Two arms carry each jaw of a bag gripper on the ends of its output shaft. Positions are from the shaft's axis, with the jaw closed and hanging down.

- Shaft end: 18.96 mm square with 2.5 mm corner chamfers, 12 mm long beyond a shoulder. No play is allowed, and the arm must come off sideways.
- Beam: its flat lies on the vertical plane through the shaft's axis, on the outer side. Two M6 screws enter from outside, 71.5 and 110.5 mm down.
- Guide plate: its back stands 22 mm inside that plane. Two M6 screws enter from inside, 63.5 and 120.5 mm down.
- Worst load: 100 N m about the shaft on each arm, if the jaw is blocked one degree before closing.
- Dusty air and knocks from sacks.
- 400 a year.

To take up all play on the square, the arm has an open notch that a separate plate closes with two M6 screws. The notch is 18.86 mm deep, 0.1 mm less than the square, so the plate clamps the shaft before it meets the arm. The arm comes off without disturbing the shaft. The notch's 2.5 mm corner radii lie in the shaft's chamfers.

Below the head, the leg fills the 22 mm between beam and guide plate, so both bolt straight on. It is 15 mm thick and ends 126 mm below the shaft. The four M6 threads go right through it.

At a thread the leg's section modulus is (15 - 6) x 22² / 6 = 726 mm³, and 100 N m gives 138 MPa. C45 carries that; a soft aluminium would have little left.

I mill it from plate. Paint protects it, with the notch, the top faces beside it and the threads masked so that the fit stays true: a coat of 0.08 mm on those faces would leave only 0.02 mm of the 0.1 mm by which the plate clamps.

CAD program (CadQuery, mm):

```python
"""Arm. x outward and y up from the shaft. The notch is shallower than the square, so the arm plate grips."""

import cadquery as cq

FIT = 0.04                          # running and sliding fits, off the shaft
PITCH = {3: 0.5, 4: 0.7, 5: 0.8, 6: 1, 8: 1.25, 10: 1.5}
CORE = {3: 2.5, 4: 3.3, 5: 4.2, 6: 5, 8: 6.8, 10: 8.5}
SQUARE = 19
ARM_T, ARM_B, ARM_LEG, ARM_HEAD, ARM_L, ARM_GAP, ARM_R, ARM_NOTCH_R = 15, 44, 22, 26, 126, 0.1, 4.5, 2.5
ARM_SCREW = 15.5
ARM_TAP = 12.5
BEAM_DROP = 91
CLIP_SCREW = 19.5
GUIDE_DROP = 92
GUIDE_SCREW = 28.5


def drilled_depth(size, depth):
    return depth + 2 * PITCH[size]


def near(x, y):
    """Selects the upright edge at a corner of the outline."""
    return cq.selectors.NearestToPointSelector((x, y, 0))


SQUARE_HALF = (SQUARE - FIT) / 2
ARM_TOP = SQUARE_HALF - ARM_GAP
ARM_TAPS = [(s * ARM_SCREW, 0) for s in (-1, 1)]
LEG_TAPS = [(-drop + s * half, 0) for drop, half in ((BEAM_DROP, CLIP_SCREW), (GUIDE_DROP, GUIDE_SCREW)) for s in (-1, 1)]


def arm_blank():
    side, notch = ARM_B / 2, SQUARE / 2
    return (
        cq.Workplane("XY")
        .polyline([(-ARM_LEG, -ARM_L), (0, -ARM_L), (0, -ARM_HEAD), (side, -ARM_HEAD), (side, ARM_TOP), (notch, ARM_TOP),
                   (notch, -SQUARE_HALF), (-notch, -SQUARE_HALF), (-notch, ARM_TOP), (-ARM_LEG, ARM_TOP)])
        .close()
        .extrude(ARM_T / 2, both=True)
        .edges("|Z").edges(near(0, -ARM_HEAD) + near(side, -ARM_HEAD)).fillet(ARM_R)
        .edges("|Z").edges(near(notch, -SQUARE_HALF) + near(-notch, -SQUARE_HALF)).fillet(ARM_NOTCH_R)
    )


arm = (
    arm_blank()
    # blind coarse threads, and their core holes beyond
    .copyWorkplane(cq.Workplane("XZ", origin=(0, ARM_TOP, 0)))
    .pushPoints(ARM_TAPS).circle(6 / 2).cutBlind(ARM_TAP)
    .pushPoints(ARM_TAPS).circle(CORE[6] / 2).cutBlind(drilled_depth(6, ARM_TAP))
    # holes through the leg
    .copyWorkplane(cq.Workplane("YZ"))
    .pushPoints(LEG_TAPS).circle(6 / 2).cutBlind(-ARM_LEG)
)

result = arm
```
